A cylinder raises a pair of lift arms by pushing on a pin below a cross tube between them. The part wanted carries one end of that pin; each machine has two, so 80 a year.

Positions are from the pin's centre, along the arms toward their pivots (x) and up (z).
- Cross tube: underside at z = 37.25 mm, from x = 29 to 131 mm, with corners of 8 mm radius and a wall of 4.76 mm.
- Pin: 25 mm, with an M6 keeper screw at x = -20 mm.
- Cylinder eye: 40 mm wide, with 0.5 mm free on each side.
- Load on each piece: up to 31 kN, pushing toward -x and 6 to 20 degrees upward.
- With the arms at their lowest, the floor is 79 mm below the pin. Keep at least 40 mm clear.
- Both pin holes must line up once the pieces are in place.

The pin pushes the lug along the tube's underside, 37 mm below it, so the lug needs a long joint and enough steel round the hole. The top edge runs on to x = 120 mm and meets 83 mm of the tube's flat underside, where it is welded. That length resists both the push and its tipping moment.

The plate is 19.05 mm S355. Above and below the hole 24.7 and 18.5 mm remain, so 31 kN gives 31,000 / (43.2 x 19.05) = 38 MPa. The nose ends 32 mm from the pin's centre. The keeper's thread leaves a bridge of only 4.5 mm behind the pin, so the load has to pass round it on both sides; this spot deserves a look in the load test.

The lower edge is 31 mm under the pin, which keeps 47 mm to the floor, and then slopes up toward the tube. The profile is laser-cut, and the pin hole is finished in line with its fellow after both lugs are welded to the tube, but before the second arm is. The arms stand 99 mm beside the lugs and cover the pin's line, so with both in place no boring bar gets through.

The part in build123d (millimetres):

```python
"""Arm lug. Drawn lying flat, with the pin's centre as origin: y here is the brief's z, and z runs through the plate's thickness."""

import math
from functools import cache
from typing import NamedTuple
from build123d import *

T19 = 19.05
cross_h = 63.5
cross_z = 19
cross_ys = (-441, -870)
ram_head = (-950, -50)
ram_pin = 25
Z = Vector(0, 0, 1)
PITCH = {3: 0.5, 4: 0.7, 5: 0.8, 6: 1, 8: 1.25, 10: 1.5, 12: 1.75, 16: 2, 24: 1.5}


class Hole(NamedTuple):
    """A hole from a point along a way. tap: it is threaded to d. seat: a counterbore (d, depth). sink: a countersink. fit: it is reamed or bored."""
    at: Vector
    along: Vector
    d: float
    depth: float
    tap: bool = False
    blind: bool = False
    seat: tuple = (0, 0)
    sink: float = 0
    fit: bool = False


def holes(points, z, along, d, depth, **kind):
    return [Hole(Vector(x, y, z), along, d, depth, **kind) for x, y in points]


def at(point, z_dir=Z, x_dir=None):
    return Location(Plane(origin=Vector(point), x_dir=x_dir, z_dir=Vector(z_dir)))


def drill(some):
    """Cuts holes in the part being built. A blind thread is drilled two pitches deeper."""
    tools = []
    for h in some:
        r, under = h.d / 2, []
        if h.tap and h.blind:
            core, floor = r - PITCH[h.d] / 2, h.depth + 2 * PITCH[h.d]
            under = [(core, h.depth), (core, floor), (0, floor)]
        mouth = [(h.seat[0] / 2, 0), (h.seat[0] / 2, h.seat[1]), (r, h.seat[1])] if h.seat[0] else [(h.sink / 2 + 1, -1), (r, h.sink / 2 - r)] if h.sink else [(r, 0)]
        shape = half_section([(0, mouth[0][1]), *mouth, (r, h.depth), *(under or [(0, h.depth)])])
        tools.append(Solid.revolve(shape, 360, Axis.Z).moved(at(h.at, h.along)))
    add(tools, mode=Mode.SUBTRACT)


def broken(profile):
    """The corners of a profile; a third number chamfers that corner."""
    points = []
    for before, (r, z, *edge), after in zip(profile[-1:] + profile[:-1], profile, profile[1:] + profile[:1]):
        for other in (before, after) if edge else ():
            far = math.dist(other[:2], (r, z))
            points.append((r + (other[0] - r) * edge[0] / far, z + (other[1] - z) * edge[0] / far))
        points += [] if edge else [(r, z)]
    return points


def half_section(profile):
    return Face(Wire.make_polygon([(r, 0, z) for r, z in broken(profile)]))


def outline(points):
    """A flat face through corners; a third number rounds that corner."""
    face = Face(Wire.make_polygon([p[:2] for p in points]))
    for x, y, r in (p for p in points if len(p) == 3):
        face = face.fillet_2d(r, [face.vertices().sort_by_distance((x, y, 0))[0]])
    return face if face.normal_at().Z > 0 else -face


lug_holes = holes([(0, 0)], T19, -Z, ram_pin, T19, fit=True) + holes([(-20, 0)], T19, -Z, 6, T19, tap=True)


@cache
def make_arm_lug():
    under, y = cross_z - cross_h / 2 - ram_head[1], cross_ys[1] - ram_head[0]
    with BuildPart() as part:
        extrude(outline([(y + 40, under), (-32, under, 24), (-32, -31, 24), (25, -31, 30), (y + 40, under - 18)]), T19)
        drill(lug_holes)
    return part.part


result = make_arm_lug()
```
